Each hinge of a heavy cabinet door has two lugs on the door, one above and one below a fixed knuckle, joined by a pin of 7.94 mm diameter. Design the lug; one shape serves both places. Take the pin's axis as datum, x toward the door's free edge, y toward the frame, door shut.

The door's folded edge offers two steel faces to fix to, at x -8.5 and y -9, with an inside radius of 3.5 between them. The first face ends at y 7.25. The fixed leaf has its nearest corner at x 11, y 6.5 and extends from there in +x and +y. The frame's face is at y 14.5. The door turns 95°, its free edge moving away from the frame.

The upper lug rests on a bush flange of 15 diameter. One hinge may have to carry the whole door, 1,300 N down; sideways allow 550 N per lug. Three hinges must line up. 3,600 a year.

A flat lug in the door's corner can be welded along two edges, so no bracket is needed. It is 4 mm S235, laser-cut, tumbled, welded in and coated with the door, its hole masked.

The long edge runs from x -8.5 to 27 along the front face, with 28.5 of it straight. If that edge alone carried the door, it would see 1,300 × 9 / 76 mm³ = 154 MPa, and the second weld relieves it. The sideways load gives 550 / (8 × 4) = 17 MPa in the hole.

On the frame's side the outline drops from y 9 to y 1 along a diagonal. A full rectangle would run into the leaf; the diagonal clears its corner by 2.5. All corners are rounded to 3.5. One fits the door's fold, and the one that swings past the leaf then sweeps a radius of 10.9, against 12.8 to the leaf's corner.

The hole is 8.3, so three welded hinges can share one axis.

The model, in CadQuery:

```python
"""Hinge lug."""

import cadquery as cq

WIDTH = 800
EDGE = WIDTH / 2
T, FOLD_R = 1.5, 3
DOOR_EDGE = EDGE - 3  # the door's hinged edge swings inside the cabinet's own width
FACE_Y = -145
SEAL_Y = FACE_Y + T
HINGE_X = -387
HINGE_Y = -134.5
BLOCK_L = 27
PIN_D = 8
LUG_T = 4

left, front = T - DOOR_EDGE - HINGE_X, SEAL_Y - HINGE_Y
piece = (
    cq.Workplane("XY")
    .polyline([(left, front), (BLOCK_L, front), (BLOCK_L, -2), (13, 1), (5, 9), (left, 9)])
    .close()
    .extrude(LUG_T)
    .edges("|Z")
    .fillet(FOLD_R + 0.5)
    .faces("<Z")
    .workplane(origin=(0, 0, 0))
    .hole(PIN_D + 2 * 0.15)
)

result = piece
```
